This crossbar keeps the two rear legs of a wooden step ladder at their distance and stops them from racking. Nobody stands on it.

From the ladder's middle plane, the legs' inner faces are 175.8 mm away at the bar's mid height, and they close in upward by 74 mm per metre. The legs are 19 mm thick and 41 mm deep; the bar must stay within that depth, because the legs fold flat against the front frame. A 4.5 mm steel rod runs level from leg to leg on their middle line and draws them onto the bar's ends. The ladder is stored damp and used dry. Annual need: 20,000.

With no weight to carry, the bar's height matters more than its thickness: tall ends, held tight in the legs, resist racking. I make it of pine, 16 × 57 mm and 366 mm long, which puts about 7 mm of each end into a leg.

The rod should pull at mid height, so that it clamps the upper and lower halves of the ends alike. A 6 × 6 mm groove along the middle of the front face lets it lie there, 1 mm below the surface. Bar and rod then share the legs' depth without the bar being drilled lengthwise.

The bar is cut square from moulded stock, so the groove runs right through. All four long edges are rounded to 3 mm, which lets the ends enter mortises whose corners keep a cutter's radius.

CAD program (FreeCAD, mm):

```python
"""Upper bar."""

import FreeCAD as App
import Part
from FreeCAD import Vector
from math import atan, cos, degrees, radians

BOARD = 19
EASE = 3
PITCH = 305
TAPER = 45
BAR_T, BAR_W = 16, 57
BAR_DROPS = (601, 1465)  # from the hinge to the bars' middles
MORTISE = 7
ROD_GROOVE = 6
SHEET = 2
PLATE_X = 150
SHORT_PIVOT, PLAY = 20, 0.2  # shank of the hinge and link rivets; play on each side of the steel
SLOPE = TAPER / 2 / PITCH
SPLAY = degrees(atan(SLOPE))
HALF = BOARD / 2 / cos(radians(SPLAY))


def leg_x(drop):
    """Half the distance between the legs' middles."""
    return PLATE_X - PLAY - HINGE_SEAT + drop * SLOPE


HINGE_SEAT = (SHORT_PIVOT - SHEET) / 2 - PLAY  # half the wood at this pivot
BAR_L = [2 * round(leg_x(drop) - HALF + MORTISE) for drop in BAR_DROPS]
n = 0

groove = Part.makeBox(BAR_L[n], 2 * ROD_GROOVE, ROD_GROOVE,
                      Vector(-BAR_L[n] / 2, -BAR_T / 2 - ROD_GROOVE, -ROD_GROOVE / 2))
bar = Part.makeBox(BAR_L[n], BAR_T, BAR_W, Vector(-BAR_L[n] / 2, -BAR_T / 2, -BAR_W / 2))
bar = bar.makeFillet(EASE, [e for e in bar.Edges if e.BoundBox.XLength > 1])
bar = bar.cut(groove)

result = bar
Part.show(result)
```
